Two of these, facing each other, close a slot in a plastic cover and let a steel post pass along it. The slot is 7 mm wide and 544 mm long, on the crown of a rib that is 15 mm wide at the top, with 4 mm edge radii and sides sloping 10° from upright. The post is 5 mm thick, centred in the slot, and moves at up to 14 mm/s for 8 hours a day. The rib's crown is free for 30 mm before one end of the slot and 4 mm past the other. Each machine has two slots, so 1,600 lips are needed a year.

At full speed the post covers 403 m a day, which is at least 740 passes of the slot. The lip must then yield to it at least 270,000 times in a year of daily use and spring back, so it is a soft TPE. One constant section serves its whole length: it is extruded and cut to 566 mm. That covers the slot and runs about 20 mm beyond it at the end with room.

The section has two jobs. A leg, 1.2 mm thick and reaching 6 mm down, follows the rib's rounded edge and sloping side, and is bonded there, well away from the post. From it a blade rises 2.5 mm to the slot's middle and thins to 0.6 mm at the tip, where it meets its partner.

The post pushes each tip aside by only 2.5 mm, half its own thickness. Because the blades slope upward like a low roof, drips run outward over the rib. The section is the same from either end, so the facing lip is this one turned round.

CAD program (build123d, mm):

```python
"""Slot lip."""

import math
from build123d import *

EDGE_R = 4  # of the rib's edges
RIB_W = 15
RIB_DRAFT = 10
SLOT_X = (236, 780)
LIP_X, LIP_T, LIP_TIP, LIP_RISE, LIP_LEG = (214, SLOT_X[1]), 1.2, 0.6, 2.5, 6  # the lips meet over the slot, and the post parts them as it passes


def lean(degrees):
    return math.tan(math.radians(degrees))


def lip_section():
    """Half of a slot's cover, from the slot's middle and the rib's top: a thin blade, and the leg that is bonded to the rib."""
    top, foot, bevel = RIB_W / 2, RIB_W / 2 + LIP_LEG * lean(RIB_DRAFT), EDGE_R * 0.47
    inner = [(top - bevel, 0), (top + bevel * lean(RIB_DRAFT), -bevel), (foot, -LIP_LEG)]
    outer = [(u + du * LIP_T, v + dv * LIP_T) for (u, v), (du, dv) in zip(inner, ((0.4, 0.8), (0.9, 0.5), (1, 0)))]
    return [(0, LIP_RISE), *inner, *outer[::-1], (0, LIP_RISE + LIP_TIP)]


with BuildPart() as lip:
    with BuildSketch(Plane.YZ):
        Polygon(*lip_section()[::-1], align=None)
    extrude(amount=(LIP_X[1] - LIP_X[0]) / 2, both=True)

result = lip.part
```
